A 3 g lithium pouch cell, 15 mm wide, lies under a circuit board with a 2.2 mm gap between them, and something must keep it from rattling in a small toy aircraft. The cell may swell by 0.6 mm with age, and in a 1.5 m fall it brings 0.044 J against the board. The bare area of the board over the cell's front end is 11.5 mm across and 9.2 mm along the cell; the part is put on by hand before the cell arrives, at 200,000 a year.

The part has to be a soft spring that fills a gap which shrinks. A hard spacer would press on the pouch as it swells, so I use closed-cell foam.

It is 3 mm thick. In the 2.2 mm gap it is squeezed by 0.8 / 3 = 27 %, enough to bear on the cell at all times. With 0.6 mm of swelling the gap is 1.6 mm and the squeeze 47 %, which the foam still takes up.

At 10.4 × 9 mm it uses nearly all of the bare area and spreads the cell's push over most of its 93 mm². How well it cushions the fall is to be tested.

It is blanked from self-adhesive strip with a steel-rule die. The backing sticks it to the board, so it stays put while the cell is folded in. The corners have a 0.5 mm radius.

The part in build123d (millimetres):

```python
"""Cell pad."""

from build123d import *

BIG_PAD = (10.4, 9, 3)
PAD_CORNER_R = 0.5


def foam_pad(length, width, thick):
    with BuildPart() as pad:
        with BuildSketch():
            RectangleRounded(length, width, PAD_CORNER_R)
        extrude(amount=thick)
    return pad.part


result = foam_pad(*BIG_PAD)
```
